The front of a serving robot rests on small omni wheels that stand in slots of its floor plate. This part carries one wheel. Datum: the wheel's centre, 25 mm above the floor.

- Wheel: turns on its own sleeve, bore 8.06 mm, 29.5 mm long, centred on the datum.
- Plate: 5 mm thick, underside 3 mm above the datum. The slot is 30 mm wide, with solid plate on both sides and an M3 thread through it 22 mm to each side of the datum.
- Load: up to 300 N upward from the wheel.
- Room: 35 mm to each side of the datum along the wheel's axis; the next wheel's mount lies beyond.
- It must go in and come out from below, with the wheel on it.
- Indoor floors, with the odd spilled drink.
- 800 a year.

The wheel pushes upward, so the part can simply bear against the plate's underside. A plain 8 mm axle does it: 300 N on a 30 mm span gives 300 x 30 / 4 / 50 = 45 MPa, which is light work for C45.

Bright bar already has the running size, so only the ends are faced and chamfered on the lathe. Both ends are then milled to 6 mm across flats. That puts each flat 3 mm from the axis, level with the plate, and with flats on both sides it fits either way up. The middle 29 mm stays round under the sleeve, so the flats begin just inside the slot.

Holes of 3.4 mm at 22 mm take M3 screws from below. The load presses the flats home, and the screws only keep the axle there. At 58 mm long it leaves over 5 mm of steel beyond each hole and stays clear of the next mount. Blackening alone would hardly keep rust off once a drink is spilled on it, so the axle must be zinc plated instead, 8 µm thick. That makes it 8.016 mm at most, which still slides into the 8.06 mm sleeve.

The part in FreeCAD (millimetres):

```python
"""Front axle. It lies along z. The load presses its flats against the base plate on both sides of its wheel; the screws only keep it there."""

import FreeCAD as App
import Part
from FreeCAD import Vector

SIDES = (1, -1)  # left, right
FAR = 2000
CLEAR = {3: 3.4, 4: 4.5, 5: 5.5, 6: 6.6, 8: 8.2}  # holes that screws pass through


def block(x=(-FAR, FAR), y=(-FAR, FAR), z=(-FAR, FAR)):
    """A box between the given faces."""
    (x0, x1), (y0, y1), (z0, z1) = sorted(x), sorted(y), sorted(z)
    return Part.makeBox(x1 - x0, y1 - y0, z1 - z0, Vector(x0, y0, z0))


BASE_Z = 28
OMNI_D = 50
OMNI_SLOT = 30
FRONT_AXLE_D, FRONT_AXLE_L, FRONT_AXLE_FLATS = 8, 58, 2 * BASE_Z - OMNI_D
FRONT_AXLE_SEAT = OMNI_SLOT - 1  # what stays round under the wheel
FRONT_AXLE_HOLES = [side * (OMNI_SLOT / 2 + 7) for side in SIDES]
FRONT_AXLE_LANDS = [sorted((side * FRONT_AXLE_SEAT / 2, side * FRONT_AXLE_L / 2)) for side in SIDES]
EDGE = 0.5  # chamfers

axle = Part.makeCylinder(FRONT_AXLE_D / 2, FRONT_AXLE_L, Vector(0, 0, -FRONT_AXLE_L / 2))
axle = axle.makeChamfer(EDGE, [e for e in axle.Edges if isinstance(e.Curve, Part.Circle)])
for land in FRONT_AXLE_LANDS:
    for side in SIDES:
        axle = axle.cut(block(x=(side * FRONT_AXLE_FLATS / 2, side * FRONT_AXLE_D), z=land))
for along in FRONT_AXLE_HOLES:
    axle = axle.cut(Part.makeCylinder(CLEAR[3] / 2, 2 * FRONT_AXLE_D, Vector(-FRONT_AXLE_D, 0, along), Vector(1, 0, 0)))

result = axle.removeSplitter()
Part.show(result)
```
